Floor plate of a wheeled indoor robot; everything stands on it or hangs below. Datum: robot centre, x right, y forward, mm; top face 106 above the floor. 120 a year.
- Screws from below, into the neighbour: column M8 ±43,−81/−45; gussets M5 ±54,−78/−48/60/90.
- Screwed to the plate: rocker blocks M6, 20×36 about ±146.9,−112; front castors M5, 40×40 about ±195,246, pushing up 370 N each, as far as 20 ahead of that centre; battery M5 ±147.5,−189.5/−124.5; cover feet M5, roughly ±58,306/−238, ±155,302/−233, ±33,−237; trays M4 ±98,−64/0/64; bulkhead M4 ±46,229; scanner M4 ±31,292; sensor M3 ±17.5,−236.
- Electrical boxes, M4 pairs as centre/pitch, along x: ±34,140/51; 140,118/87; −140,120/69; −112,176/69; 112,176/61; 0,184/67; 0,−14/81; 0,24/41. Along y: −180,178/51; 74,4/57; −77,−36/61.
- A 60 square motor passes at 0,78; a 24 grommet sits at −74,30.
- Rockers at x 166–206 swing through the plate's level and stop against it at y −216 and −34. Axles end at x 168, y −60.
- The battery needs air from below.

Nearly every neighbour screws straight into this plate, so thread depth sets the thickness. At 10 mm there is room for 1.7 diameters of an M6; the rocker blocks' M6 x 50, through 42 mm of block, use 8 mm of it, or 1.3 diameters. No nuts are needed underneath. The front castors bend the plate at the gussets' foremost screws, at y 90. There 740 N × 176 mm acts on about 255 mm of solid width, which gives some 31 MPa. That is low for 6061-T6.

The plate is laser-cut. The plain holes are then milled, the edges broken 0.3 mm on both faces, the threads cut in a jig and plugged against the powder, and the whole powder-coated.

The outline steps in to x 164 beside the rockers and to 132 at the axle ends, where the wheel cables come out. Full width remains at y −216 and −34, and these lands are the rockers' stops. A 66 mm square window passes the motor with 3 mm all round. A window of 244 x 98 mm lets air reach the battery.

The part in build123d (millimetres):

```python
"""Chassis."""

import math
from dataclasses import dataclass
from build123d import *

RIGHT, LEFT = 1, -1
FRONT, BACK, WHOLE = 1, -1, 2
HAND = {RIGHT: "Right", LEFT: "Left"}
PARTING, DRAFT = -15, 3  # formed covers part in a front and a back half
BASE = tuple((*row, PARTING) for row in (
    (0, 280, -270, 338, 4.5, 5.5), (140, 280, -270, 338, 4.5, 5.5),  # the plinth, squared off over wheels and castors
    (250, 262, -270, 272, 2.5, 2.6), (300, 258, -264, 270, 2.5, 2.6), (330, 240, -244, 252, 2.5, 2.6),
    (358, 196, -202, 208, 2.5, 2.6), (388, 153, -163, 168, 3.0, 2.9), (430, 130, -142, 147, 4.0, 3.5), (500, 121, -136, 139, 4.5, 3.8),
    (640, 118, -134, 136, 4.6, 3.8)))
BASE_WALL = 2.6
PORT_X = 35
CLEAR = {2: 2.4, 3: 3.4, 4: 4.5, 5: 5.5, 6: 6.6, 8: 9}
BRACKET = 4
CHASSIS_Z, CHASSIS, EDGE_BREAK = 96, 10, 0.3
CHASSIS_PLAN = ((208, -248, 40), (208, -203, 4), (164, -195, 8), (164, -82, 4), (132, -82, 8), (132, -46, 8), (208, -46, 4), (208, -26, 8), (120, -10, 12),
                (120, 70, 20), (198, 104, 12), (225, 216, 20), (225, 278, 14), (166, 314, 20), (60, 318, 100))
CHASSIS_WINDOWS = (  # x, y, length and width; the first gives the battery air
    (0, -169, 244, 98), (0, -63, 60, 36), (0, -14, 60, 26), (174, 170, 36, 64), (0, 237, 56, 62), (-107, 264, 100, 56), (107, 264, 100, 56))
DECK_Z, DECK_HOLE, DECK_BORE = CHASSIS_Z + CHASSIS, (-74, 30), 24
TRACK = 480
AXLE_BLOCK_X = 146.9
HUB_SHOULDER = 34
PIVOT_Y = -112
PIVOT_Z = 68
ROCKER_WIDTH = 40
ROCKER_X = TRACK / 2 - HUB_SHOULDER - ROCKER_WIDTH / 2
CASTER_AT = {FRONT: (195, 246, CHASSIS_Z), BACK: (ROCKER_X, -197, PIVOT_Z)}
CASTER_HOLES = 40
PROFILE = (100, 50)
PROFILE_BOSS = 14
COLUMN_Y = -63
SCREW_Y = 78
MOTOR_SIZE = (60, 124)
GUSSET = 8
TRAY = 3
TRAY_X = (90, 114, 236)
TRAY_Z = 184
SKIRT_SCREW_X, SKIRT_SCREW_Z, STAY_Z = (-160, -58, 58, 160), 124, 249


def site(at, out, x=None):
    """A place on a face; its Z points out of the face, toward a screw's head."""
    return Location(Plane(at, x_dir=x, z_dir=out))


def up(points, z):
    return [Pos(x, y, z) for x, y in points]


def down(points, z):
    return [site((x, y, z), (0, 0, -1), (1, 0, 0)) for x, y in points]


def both(angles):
    return [way * a for a in angles for way in (1, -1)]


def grid(across, along, at=(0, 0)):
    return [(at[0] + i * across / 2, at[1] + k * along / 2) for i in (-1, 1) for k in (-1, 1)]


def mirrored(points):
    """An outline that is symmetric about its second axis, from its right half."""
    return [*points, *((-p[0], *p[1:]) for p in reversed(points))]


def outline(points):
    """A face in XY through corners (x, y) or (x, y, radius)."""
    edges, ends = [], []
    for before, corner, after in zip((points[-1], *points), points, (*points[1:], points[0])):
        at = Vector(corner[:2])
        a, b = (Vector(before[:2]) - at).normalized(), (Vector(after[:2]) - at).normalized()
        half, radius = math.radians(a.get_angle(b)) / 2, corner[2] if len(corner) > 2 else 0
        ends.append((at + a * radius / math.tan(half), at + b * radius / math.tan(half)))
        if radius:
            edges.append(Edge.make_three_point_arc(ends[-1][0], at + (a + b).normalized() * radius * (1 / math.sin(half) - 1), ends[-1][1]))
    return facing_up(edges + [Edge.make_line(a[1], b[0]) for a, b in zip(ends, (*ends[1:], ends[0]))])


def facing_up(edges):
    face = Face(Wire(edges))
    return face if face.normal_at().Z > 0 else -face


def rod(at, d, start, end):
    """A cylinder along the Z of a site."""
    return at * Solid.make_cylinder(d / 2, abs(end - start), Plane((0, 0, min(start, end))))


def cut(*solids):
    add(list(solids), mode=Mode.SUBTRACT)


def drill(sites, d, depth):
    cut(*(rod(at, d, 0, -depth) for at in sites))


def stations(rows, step):
    """Rows at even steps, on curves that pass through the given rows and never overshoot them."""
    runs = [math.hypot(b[0] - a[0], max(abs(v - u) for u, v in zip(a[1:4], b[1:4]))) for a, b in zip(rows, rows[1:])]
    rates = [[(v - u) / h for u, v in zip(a, b)] for a, b, h in zip(rows, rows[1:], runs)]
    slopes = [rates[0], *([2 * p * q / (p + q) if p * q > 0 else 0 for p, q in zip(a, b)] for a, b in zip(rates, rates[1:])), rates[-1]]
    out, count = [], 6 * max(round(sum(runs) / step / 6), 2) + 1  # counts that suit the covers' loft, which is not made here
    for i in range(count + 1):
        s, k = i * sum(runs) / count, 0
        while k < len(runs) - 1 and s > runs[k]:
            s, k = s - runs[k], k + 1
        t, h = s / runs[k], runs[k]
        out.append([(1 + 2 * t) * (1 - t) ** 2 * a + t * (1 - t) ** 2 * h * p + t * t * (3 - 2 * t) * b + t * t * (t - 1) * h * q
                    for a, b, p, q in zip(rows[k], rows[k + 1], slopes[k], slopes[k + 1])])
    return out


def girths(rows, step, half):
    """For each station, the point of its section at an angle. A formed half leans in from the parting by its draft."""
    def girth(row, lean):
        along, width, low, high, n_low, n_high, mid = row

        def point(turn):
            c, s = math.cos(turn), math.sin(turn)
            n, reach = (n_high, high - mid) if s > 0 else (n_low, mid - low)
            r = (abs(c) ** n + abs(s) ** n) ** (-1 / n)
            return Vector(along, (width - lean * reach * r * (abs(s) if half == WHOLE else half * s)) * r * c, mid + reach * r * s)
        return point

    even = stations(rows, step)
    return [girth(row, math.tan(math.radians(DRAFT)) * min(math.hypot(1, (b[1] - a[1]) / (b[0] - a[0])), 1.5))
            for row, a, b in zip(even, even[:1] * 2 + even, even[2:] + even[-1:] * 2)]


def on_skin(rows, half, x, z):
    """The site on the front or back of an upright skin at x and z."""
    def spot(across, height):
        below, above = next((a, b) for a, b in zip(loops, loops[1:]) if b(0).X > height)
        share, low, high = (height - below(0).X) / (above(0).X - below(0).X), 0, half * math.pi
        for _ in range(30):
            p = below(turn := (low + high) / 2) * (1 - share) + above(turn) * share
            low, high = (turn, high) if p.Y > across else (low, turn)
        return Vector(p.Y, p.Z, p.X)

    loops = girths(rows, 4, half)
    out = (spot(x, z + 4) - spot(x, z - 4)).cross(spot(x + 4, z) - spot(x - 4, z)) * half
    return site(spot(x, z), out, Vector(0, 0, 1).cross(out))


def oblong(x, y, length, width, radius):
    """A rectangle with round corners."""
    return Pos(x, y) * outline(mirrored([(length / 2, -width / 2, radius), (length / 2, width / 2, radius)]))


def skirt_sites(half):
    """A row of screws near the floor, and one under the main switch and the charging socket each."""
    return [on_skin(BASE, half, x, SKIRT_SCREW_Z) for x in SKIRT_SCREW_X] + [on_skin(BASE, BACK, x, STAY_Z) for x in both([PORT_X]) if half == BACK]


def skirt_foot(z):
    return site((0, DECK_Z + BRACKET - z, -29), (0, 1, 0))


def skirt_brackets():
    return [site((at * Pos(0, 0, -BASE_WALL - 0.2)).position, out := Vector(at.z_axis.direction.X, at.z_axis.direction.Y), Vector(0, 0, 1).cross(out))
            for half in (FRONT, BACK) for at in skirt_sites(half)]


@dataclass(frozen=True)
class Unit:
    """A bought box with an ear at each end of its length."""
    bought: str
    size: tuple
    grams: int
    finish: str
    places: tuple  # x, y, z, turn
    fins: bool = False
    screw: int = 4

    def frames(self):
        return [Pos(x, y, z) * Rot(0, 0, turn) for x, y, z, turn in self.places]

    def holes(self):
        return grid(self.size[0] + EAR[0], self.size[1] / 2) if self.screw > 4 else mirrored([((self.size[0] + EAR[0]) / 2, 0)])


EAR, SHELF_Z, BATTERY_Y = (11, 3), TRAY_Z + TRAY, -157
UNITS = {
    "Battery": Unit("lithium battery pack 48 V 30 Ah 60 A with protection board (BMS), thermistor and a fused 10 A charging port", (284, 130, 146), 9800, "dark blue plastic", ((0, BATTERY_Y, DECK_Z, 0),), screw=5),
    "Fuse": Unit("fuse 58 V 40 A in a bolt-down holder", (46, 22, 26), 45, "black plastic", ((74, 4, DECK_Z, 90),)),
    "Contactor": Unit("DC contactor 48 V 50 A with precharge, coil 24 V", (40, 38, 48), 140, "black plastic", ((-34, 140, DECK_Z, 0), (34, 140, DECK_Z, 0), (-180, 178, DECK_Z, 90))),
    "Safety relay": Unit("two-channel safety relay 24 V with reset input, instant and 0.8 s delayed outputs", (76, 23, 70), 160, "yellow plastic", ((140, 118, DECK_Z, 0),)),
    "Converter 24 V": Unit("DC-DC converter 48 V to 24 V 5 A", (58, 40, 24), 120, "aluminium", ((-140, 120, DECK_Z, 0),), True),
    "Converter 12 V": Unit("DC-DC converter 48 V to 12 V 10 A", (58, 40, 24), 120, "aluminium", ((-112, 176, DECK_Z, 0),), True),
    "Fuse box": Unit("blade fuse box 12 V, four ways, with fuses of 7.5, 7.5, 1 and 1 A", (56, 26, 30), 60, "black plastic", ((0, 184, DECK_Z, 0),)),
    "Braking resistor": Unit("braking resistor 10 ohm 100 W in an aluminium case", (50, 22, 20), 90, "aluminium", ((-77, -36, DECK_Z, 90),), True),
    "Lift driver": Unit("servo driver 48 V 20 A peak, CAN, with safe torque off, brake output and limit switch inputs", (70, 30, 96), 260, "dark grey paint", ((0, -14, DECK_Z, 0),)),
    "Inertial unit": Unit("inertial measuring unit 12 V, CAN", (30, 26, 14), 30, "red paint", ((0, 24, DECK_Z, 0),)),
    "Speaker": Unit("powered speaker 12 V 3 W in a box", (50, 22, 40), 70, "black plastic", ((112, 176, DECK_Z, 0),)),
    "Computer": Unit("embedded computer 12 V 40 W with fan", (96, 78, 50), 550, "dark grey paint", ((176, -43, SHELF_Z, 0), (176, 43, SHELF_Z, 0)), True, 3),
    "Wheel driver": Unit("two-channel hub motor driver 48 V 2 x 15 A, CAN, with quick-stop input, safe torque off, brake outputs and a 24 V release input", (96, 72, 30), 330, "black paint", ((-176, 43, SHELF_Z, 0),), True, 3),
}
SCANNER_AT = (0, 292)
SCANNER_HOLES = mirrored([(31, 0)])
BULKHEAD_Y = 215
CLIFF = Unit("infrared cliff sensor 12 V", (24, 16, 14), 10, "black plastic", (), screw=3)
CLIFF_SITE = down([(0, -236)], CHASSIS_Z)[0]


def unit_holes(z):
    """For each unit that stands at this level, its screw size and its holes."""
    return [(unit.screw, [at * hole for at in unit.frames() for hole in up(unit.holes(), 0)]) for unit in UNITS.values() if unit.places[0][2] == z]


def bulkhead_feet():
    return mirrored([(46, BULKHEAD_Y + 14)])


def profile_holes(y, turned_round=False):
    """The four corner bosses of the extrusion."""
    return grid(*(size - PROFILE_BOSS for size in PROFILE[::-1 if turned_round else 1]), (0, y))


def axle_holes():
    return grid(20, 36)


def caster_holes():
    return grid(CASTER_HOLES, CASTER_HOLES)


def caster_site(hand, end):
    x, y, z = CASTER_AT[end]
    return Pos(hand * x, y, z)


def tray_holes(hand):
    return [(hand * (TRAY_X[0] + 8), y) for y in (-64, 0, 64)]


def gusset_holes(top=False):
    """In the gussets' lower or upper edges."""
    return mirrored([((PROFILE[0] + GUSSET) / 2, y) for y in ((-30, 0, 86) if top else (-78, -48, 60, 90))])


def point(at, x=0, y=0, z=0):
    return [round(v, 6) for v in (at * Pos(x, y, z)).position]


with BuildPart() as chassis:
    with BuildSketch(Plane.XY.offset(CHASSIS_Z)):
        add(outline(mirrored(CHASSIS_PLAN)))
        with Locations((0, SCREW_Y)):
            RectangleRounded(MOTOR_SIZE[0] + 6, MOTOR_SIZE[0] + 6, 6, mode=Mode.SUBTRACT)
        add([oblong(*window, 12) for window in CHASSIS_WINDOWS], mode=Mode.SUBTRACT)
    extrude(amount=CHASSIS)
    drill(up(profile_holes(COLUMN_Y), DECK_Z), CLEAR[8], CHASSIS)
    drill(up([DECK_HOLE], DECK_Z), DECK_BORE, CHASSIS)  # the hub motors' cables
    drill(up(gusset_holes(), DECK_Z), CLEAR[5], CHASSIS)
    drill([CLIFF_SITE * hole for hole in up(CLIFF.holes(), 0)], 3, CHASSIS)
    drill([Pos(x, PIVOT_Y, DECK_Z) * Pos(*hole) for x in both([AXLE_BLOCK_X]) for hole in axle_holes()], 6, CHASSIS)
    drill([caster_site(hand, FRONT) * at for hand in HAND for at in up(caster_holes(), CHASSIS)] + [at * skirt_foot(at.position.Z) * Pos(0, 0, -BRACKET) for at in skirt_brackets()], 5, CHASSIS)
    drill(up(tray_holes(RIGHT) + tray_holes(LEFT) + bulkhead_feet(), DECK_Z) + [Pos(*SCANNER_AT) * at for at in up(SCANNER_HOLES, DECK_Z)], 4, CHASSIS)
    for d, holes in unit_holes(DECK_Z):
        drill(holes, d, CHASSIS)
    chamfer(chassis.edges().filter_by(Plane.XY), EDGE_BREAK)

result = chassis.part
```
